This arm carries one driven wheel of an indoor robot and lets it follow the floor. Datum: the axle's centre, x forward, z up; the wheel's middle lies 37.5 mm outboard of the arm's.

- Axle: 16 mm seat behind a 24 mm shoulder. Its flats begin 17.8 mm from the shoulder and its thread 22.8 mm. A 5 mm torque plate on the flats and a lock nut clamp the arm.
- The plate is also held by an M6 screw at (0, −27); the motor peaks at 12 Nm.
- Pivot at (80, −34): a 10 mm bolt in a 12 mm bush.
- Spring, 22 mm across, stands at (38, −16) on a peg held by an M5 screw, and pushes with up to 362 N.
- The chassis plate's underside is at z = 0, with a well over the axle from x = −54 to 54. The arm must stop on it after the wheel drops 12 mm or rises 10 mm.
- Up to 410 N on the wheel at the upper stop.
- 3,000 a year.

The axle settles the thickness. At 18.8 mm the torque plate has 4 of its 5 mm on the flats, and the thread starts 1 mm inside its outer face, so the nut clamps plate and arm against the shoulder.

Everything else lies in one plane, so the arm is a flat profile milled from 6061 plate, with all bores but the spring's M5 from the same side. The M6 hole at 27 mm takes 12 / 0.027 = 444 N from the torque plate.

The stops are part of the profile. A heel at (112, −4.35) meets the chassis when the wheel drops, and a tail at (−64, −18.5) when it rises. The heel's height is given to 0.05 mm because the wheel moves about three times as far: at z = −4.35 the arm turns 8.4° and the wheel drops 12.0 mm, while a heel at −4.5 would let it drop 12.5 mm, 0.5 mm too far. The heel touches the plate at x = 107, so the plate must be whole there. On the two-armed robot a window in the plate begins at x = 104 above the heel, and lets the wheel drop about 13 mm: it must begin at x = 114 before that plate is cut. At the upper stop the tail takes at most 410 × 80 / 144 = 228 N. Beside the axle boss it is 17 mm deep: 228 × 49 / (18.8 × 17² / 6) = 12 MPa, so aluminium has ample reserve. Inside corners have 6 and 10 mm radii for a stout cutter.

The model, in build123d:

```python
"""Swing arm. Its heel and its tail stop it on the underside of the chassis."""

import math
from build123d import *

PLAN = Plane.XY
SIDE = Plane.XZ
CUT = Mode.SUBTRACT
PITCH = {3: 0.5, 4: 0.7, 5: 0.8, 6: 1, 8: 1.25, 10: 1.5, 12: 1, 22: 1}
AXLE_D = 16
ARM_T = 18.8
PIVOT, SPRING_SEAT, TAIL, HEEL = (80, -34), (38, -16), (-64, -18.5), (112, -4.35)  # from the axle; the wheel drops 12 and rises 10
TORQUE_ARM = 27


def outline(points, r=0, plane=PLAN):
    """A polygon with corners of radius r, or of the radius that a point gives as its third number."""
    with BuildSketch(plane) as sketch:
        with BuildLine():
            Polyline(*[p[:2] for p in points], close=True)
        make_face()
        for x, y, radius in [(*p, r)[:3] for p in points]:
            if radius:
                fillet(sketch.vertices().sort_by_distance((x, y, 0))[0], radius)
    return sketch.sketch


def prism(points, z0, z1, r=0, plane=PLAN, mode=Mode.ADD):
    """Extrudes a polygon from z0 to z1 above the plane."""
    return extrude(outline(points, r, plane.offset(z0)), z1 - z0, dir=plane.z_dir, mode=mode)


def boss(d, z0, z1, at=((0, 0),), plane=PLAN, mode=Mode.ADD):
    """Cylinders from z0 to z1 above the plane."""
    with Locations(*[plane.location * Pos(x, y, (z0 + z1) / 2) for x, y in at]):
        return Cylinder(d / 2, abs(z1 - z0), mode=mode)


def holes(d, z0, z1, at=((0, 0),), plane=PLAN):
    boss(d, z0, z1, at, plane, CUT)


def blind_threads(m, z0, z1, at=((0, 0),), plane=PLAN):
    """Tapped from z0 to z1, and drilled three pitches further."""
    holes(m, z0, z1, at, plane)
    holes(round(m - PITCH[m], 1), z0, z1 + math.copysign(3 * PITCH[m], z1 - z0), at, plane)


(x, z), seat = PIVOT, SPRING_SEAT[1]
with BuildPart() as p:
    prism([TAIL, (TAIL[0], TAIL[1] - 10, 4), (x - 14, z - 13, 10), (x + 13, z - 13, 12), (x + 13, z + 6, 10), (HEEL[0], HEEL[1] - 8, 4), HEEL, (x - 6, seat, 10),
           (15, seat, 6), (15, 19, 10), (-15, 19, 10), (-15, TAIL[1], 6)], -ARM_T / 2, ARM_T / 2, plane=SIDE)
    holes(AXLE_D, -ARM_T, ARM_T, plane=SIDE)
    holes(12, -ARM_T, ARM_T, [PIVOT], SIDE)
    holes(6, -ARM_T, ARM_T, [(0, -TORQUE_ARM)], SIDE)
    blind_threads(5, seat, seat - 9, [(SPRING_SEAT[0], 0)])

result = p.part
```
